- Passes spring thrust to the drive balls of an overload coupling. When the coupling trips, the ring slides 2 mm down and a limit switch beside it sees the movement.
- Heights from its lower edge, engaged.
- Below: disc springs, 112 mm outside, whose outer edge presses up at 4.1 with up to 5.6 kN. On a trip their inner part swings up, to 7° above the outer edge.
- Above: a hardened washer, 110 × 85 × 1, with its top at 8, carries balls on a 102 mm circle. It is already lying on the balls when the ring is fitted, and may be 0.5 mm off centre.
- Guide: a fixed rim, 114.4 mm diameter, at 8.5–13.6.
- A turning flange, 113 mm diameter, begins at 14.
- A fixed shoulder, 84 mm diameter, passes through the middle.
- Room: 130 mm diameter. Keep it light. 800 a year.

This ring slides and should be light, so I turn it from 7075-T6 tube and hard anodise it. The washer keeps the balls off the aluminium.

It is 118 mm across and 18.5 mm high. Its upper bore, 114.6 mm, guides it on the rim with 0.2 mm on the diameter before coating, and leaves 0.8 mm round the turning flange. The wall there is 1.7 mm, less at the shallow groove outside.

An inner web carries the thrust from the springs to the washer. Its underside slopes up at 9° towards the bore, so the springs can pass flat without touching. That thins the web to about 2.1 mm under the balls and 1.5 mm at its 94 mm bore.

The washer's recess is 110.8 mm wide and 1 mm deep. The 0.4 mm of play all round wouldn't always catch a washer lying 0.5 mm off centre, so a 0.5 mm chamfer leads it in.

The model, in FreeCAD:

```python
"""Actuation ring."""

import math
import FreeCAD as App
import Part
from FreeCAD import Vector

EDGE = 0.5  # chamfer of turned edges
COLLAR_H = 24
OUTPUT_Z = 50
BALL_D = 8
TRAVEL = 2
BALL_Z = OUTPUT_Z + TRAVEL - BALL_D / 2
SPRINGS = 3
SPRING_D = 112
SPRING_T = 1.35
SPRING_CONE = 0.45
SPRING_PLAY = 0.6
RELIEF = math.tan(math.radians(9))  # the seat slopes up towards the bore, so the springs can pass flat
RING_D, RING_Z, RING_H = 118, 36, 18.5
RING_GUIDE, RING_BORE = 114.6, 94
RING_FACE = BALL_Z - BALL_D / 2 - RING_Z
WASHER_D = 110
WASHER_T = 1
WASHER_PLAY = 0.8
GROOVE_W, GROOVE_DEPTH = 1.3, 0.5
NUT_H = 11
NUT_OUT = 0.6
NUT_Z = COLLAR_H + NUT_OUT
SPRING_Z = NUT_Z + NUT_H
RING_SEAT = SPRING_Z + SPRING_CONE + SPRINGS * SPRING_T - RING_Z

rim, guide, bore, skirt = RING_D / 2, RING_GUIDE / 2, RING_BORE / 2, (SPRING_D + SPRING_PLAY) / 2
recess, floor = (WASHER_D + WASHER_PLAY) / 2, RING_FACE - WASHER_T

points = [
    (skirt, 0),
    (rim - EDGE, 0),
    (rim, EDGE),
    (rim, (RING_H - GROOVE_W) / 2),
    (rim - GROOVE_DEPTH, (RING_H - GROOVE_W) / 2),
    (rim - GROOVE_DEPTH, (RING_H + GROOVE_W) / 2),
    (rim, (RING_H + GROOVE_W) / 2),
    (rim, RING_H - EDGE),
    (rim - EDGE, RING_H),
    (guide, RING_H),
    (guide, RING_FACE),
    (recess + EDGE, RING_FACE),  # lead-in for the washer
    (recess, RING_FACE - EDGE),
    (recess, floor),
    (bore, floor),
    (bore, RING_SEAT + (SPRING_D / 2 - bore) * RELIEF),
    (skirt, RING_SEAT - SPRING_PLAY / 2 * RELIEF),
]
profile = Part.makePolygon([Vector(x, 0, z) for x, z in points + points[:1]])
ring = Part.Face(profile).revolve(Vector(0, 0, 0), Vector(0, 0, 1), 360)

result = ring
Part.show(result)
```
